This bar closes the top of a competition robot's rear frame and holds the upper ends of two sloping rails.

Positions are in mm from the bar's middle.
- It rests on two upright posts, 25.4 square, centred at ±228.6. Their outer faces are the frame's sides, and nothing may stand beyond them.
- Corner plates lie on the front face, with 4 mm rivets on the bar's centreline at ±170.6, ±199.6 and ±228.6.
- Rail brackets also lie on the front face, with 4 mm rivets 4.3 below the centreline at ±16.3, ±28.3, ±79.7 and ±91.7.
- A camera mount sits on the rear face, with 4 mm rivets on the centreline at -123 and -37; minus is to the left, seen from the front.
- Worst load: the 35 kg robot tips over and rests on the bar's middle.
- It sits high on the robot, so it should be light.
- One a year.

I treat the tipped robot as 343 N in the middle of a 457 mm span: 343 x 0.457 / 4 = 39 N·m. A 25.4 mm square tube with a 1.6 mm wall has a section modulus of about 1,140 mm³, so the stress is 34 MPa. 6061-T6 yields at about 276, which leaves room for a hard landing. A solid bar would add mass at the worst height for little use.

The tube is sawn to 482.6 mm, flush with the posts' outer faces, and lies across their tops, so the posts carry it directly while the robot stands. When the robot lies on its back, the floor pushes the bar forward against the corner plates, with 343 / 2 = 172 N at each end. Each plate then pulls on its two rivets in the post, 26 and 75 mm below the bar's centreline. Levered over the lower one, the upper takes 172 x 75 / 49 = 263 N; a 4 mm aluminium blind rivet holds some 700 N or more in tension.

All holes are 4.1 mm for blind rivets and go through one wall only: fourteen at the front and two at the rear. Blind rivets need no access from behind, and the opposite wall stays whole.

The part in CadQuery (millimetres):

```python
"""Top crossbar. Z runs along the bar from its middle, X to the rear and Y up."""

import cadquery as cq

INCH = 25.4


def both(*values):
    return [way * v for v in values for way in (-1, 1)]


TUBE, WALL = INCH, 1.6  # 1 x 1 x 1/16 in tube
RIVET_HOLE = 4.1
INNER_X = 9.5 * INCH
POST_X = INNER_X - TUBE / 2
FRAME_TOP = 1187
TOP_Z = FRAME_TOP - TUBE / 2
CORNER_RIVETS = [(0, 0), (29, 0), (58, 0), (0, -26), (0, -75)]
SLOPE_X = 54
BRACKET_RIVETS = (13, 25)
BRACKET_Z = 1170
BRACKET_HEELS = [(side * SLOPE_X + way * TUBE / 2, way) for side in (-1, 1) for way in (-1, 1)]
CAMERA_X = -80
WEDGE_EAR = 43

BRACKET_RIVET_X = [heel + way * r for heel, way in BRACKET_HEELS for r in BRACKET_RIVETS]

front_rivets = [(0, z) for z in both(*(POST_X - x for x, z in CORNER_RIVETS if not z))]
front_rivets += [(BRACKET_Z - TOP_Z, x) for x in BRACKET_RIVET_X]
rear_rivets = [(0, CAMERA_X + x) for x in both(WEDGE_EAR)]

bar = (
    cq.Workplane("XY", origin=(0, 0, -INNER_X))
    .rect(TUBE, TUBE)
    .rect(TUBE - 2 * WALL, TUBE - 2 * WALL)
    .extrude(2 * INNER_X)
    .copyWorkplane(cq.Workplane("YZ", origin=(-TUBE / 2, 0, 0)))
    .pushPoints(front_rivets)
    .circle(RIVET_HOLE / 2)
    .cutBlind(WALL)
    .copyWorkplane(cq.Workplane("YZ", origin=(TUBE / 2, 0, 0)))
    .pushPoints(rear_rivets)
    .circle(RIVET_HOLE / 2)
    .cutBlind(-WALL)
)

result = bar
```
